Fitters screw this part to a masonry wall and then hang a boiler on it, 40 kg when full, with its centre of mass about 140 mm from the wall and its lower edge resting on the wall. Heights are from the boiler's bottom edge: the boiler's back has a hook 332 wide, folded toward the wall at 30 degrees, with an inside radius of 2 about an axis 7.8 from the wall and 703.8 up, and two windows 36 wide centred 108 either side of the middle. Behind the boiler 9.8 mm is free for the part and its screw heads. It must centre the boiler sideways, stay sound in a damp kitchen, and be made 100,000 times a year.

I use galvanised DX51D, 1.5 mm thick, cut and folded in a progressive die, which suits the volume and needs no painting.

The plate is 320 wide and lies flat on the wall from 620 up. Near 692 it bends out by 30 degrees, so that its edge enters the hook and the boiler's weight pulls it home. Two tabs 34 wide stand up through the windows, with 1 mm at each side, and centre the boiler.

Four 7 mm holes sit 130 each side of the middle, at 640 and 665. The boiler tips outward with 392 × 140/705 = 78 N at the hook. At the upper screws that gives 78 × 40 plus 392 × 8, or 6.3 N m, on a section of (320 − 14) × 1.52²/6 = 118 mm³: 53 MPa, against a tensile strength of at least 270.

The part in CadQuery (millimetres):

```python
"""Wall plate."""

from math import cos, radians, sin, sqrt, tan
import cadquery as cq

THICK = 1.21
BRACKET_T = 1.52
BEND_R = 2
BACK_Y = -11
LIP_Z = 707
LIP_WINDOWS = (-108, 108)
WINDOW_WIDTH = 36
HOOK_LEAN = 30
WALL_PLATE_WIDTH, WALL_PLATE_Z = 320, 620
WALL_HOLES = [(x, z) for x in (-130, 130) for z in (640, 665)]

LEAN = radians(HOOK_LEAN)
HOOK = cq.Vector(0, BACK_Y + THICK + BEND_R, LIP_Z - THICK - BEND_R)  # the fold's axis
HOOK_UP = cq.Vector(0, -sin(LEAN), cos(LEAN))
HOOK_OUT = cq.Vector(0, cos(LEAN), sin(LEAN))
WALL_PLATE_KNEE, TAB_WIDTH = HOOK.z + (HOOK.y + BRACKET_T / 2) / tan(LEAN), WINDOW_WIDTH - 2  # its top leans out into the hook, and two tabs locate the boiler

top = HOOK + HOOK_UP * sqrt(BEND_R ** 2 - BRACKET_T ** 2 / 4)
top_back = top + HOOK_OUT * (BRACKET_T / 2)
top_front = top - HOOK_OUT * (BRACKET_T / 2)
miter = BRACKET_T / 2 * tan(LEAN / 2)

# sheet with a sharp knee, then the bend's two radii
plate = (
    cq.Workplane("YZ")
    .polyline([
        (0, WALL_PLATE_Z),
        (0, WALL_PLATE_KNEE + miter),
        (top_back.y, top_back.z),
        (top_front.y, top_front.z),
        (-BRACKET_T, WALL_PLATE_KNEE - miter),
        (-BRACKET_T, WALL_PLATE_Z),
    ])
    .close()
    .extrude(WALL_PLATE_WIDTH / 2, both=True)
)
plate = (
    plate.edges("|X")
    .edges(cq.selectors.NearestToPointSelector((0, 0, WALL_PLATE_KNEE + miter)))
    .fillet(BEND_R + BRACKET_T)
)
plate = (
    plate.edges("|X")
    .edges(cq.selectors.NearestToPointSelector((0, -BRACKET_T, WALL_PLATE_KNEE - miter)))
    .fillet(BEND_R)
)

tabs = (
    cq.Workplane(cq.Plane(origin=HOOK, xDir=(1, 0, 0), normal=HOOK_UP))
    .pushPoints([(x, 0) for x in LIP_WINDOWS])
    .rect(TAB_WIDTH, BRACKET_T)
    .extrude(4.5)
)

holes = cq.Workplane("XZ").pushPoints(WALL_HOLES).circle(7 / 2).extrude(3)

result = plate.union(tabs).cut(holes)
```
